A lid on a robot vacuum turns on two 3 mm steel pins. Each pin lies in an open-bottomed saddle under the top cover, and this part closes the saddle from below so that the pin can't fall out.

Take the middle of the saddle's lower face as the datum, with x across the pin. Two bosses of the cover, 4.8 mm across, end level with that face at x ±5.5, 1 mm outboard of its middle; each is bored for a 2.2 mm thread-forming screw with a 4.2 mm head. The pin's underside is 0.1 mm above the face. The saddle is 12 mm long along the pin.

The pin turns by hand through 100°, a few times a week, indoors. At worst a careless hand pushes down on the open lid with 10 N, and one plate takes it all. Each robot has two, so 400,000 a year.

This is a flat bridge between two screws: 17 × 9 mm and 2 mm thick, with 2.5 mm clearance holes 11 mm apart.

With 10 N from the pin in the middle, the bending moment is 10 × 11 / 4 = 27.5 N mm. On a section of 9 × 2 mm that is 4.6 MPa, which ABS carries easily. Nothing here needs metal.

The 9 mm width supports the pin over most of the saddle's length. The ends reach 3 mm past the hole centres, enough to back the screw heads, and the corners are rounded to 3 mm. The plate is the same both ways round and both ways up, so it can't be fitted wrongly. A simple two-plate mould with an edge gate makes it, and leaves both faces flat.

The model, in FreeCAD:

```python
"""Hinge plate. The origin is the middle of its lower face, 2 mm below the saddle's lower face and 1 mm outboard of that face's middle."""

import FreeCAD as App
import Part
from FreeCAD import Vector

THIN = 2
SMALL = 2.2  # thread-forming screws
CLEAR = {SMALL: 2.5}


def box(length, width, z0, z1, r):
    """A block centred on the z axis, with its upright edges rounded."""
    block = Part.makeBox(length, width, z1 - z0, Vector(-length / 2, -width / 2, z0))
    upright = [e for e in block.Edges if e.BoundBox.ZLength > (z1 - z0) / 2]
    return block.makeFillet(r, upright)


def holes(d, places, z0, z1):
    return [Part.makeCylinder(d / 2, z1 - z0, Vector(x, y, z0)) for x, y in places]


plate = box(17, 9, 0, THIN, r=3)
plate = plate.cut(holes(CLEAR[SMALL], [(-5.5, 0), (5.5, 0)], 0, THIN))

result = plate
Part.show(result)
```
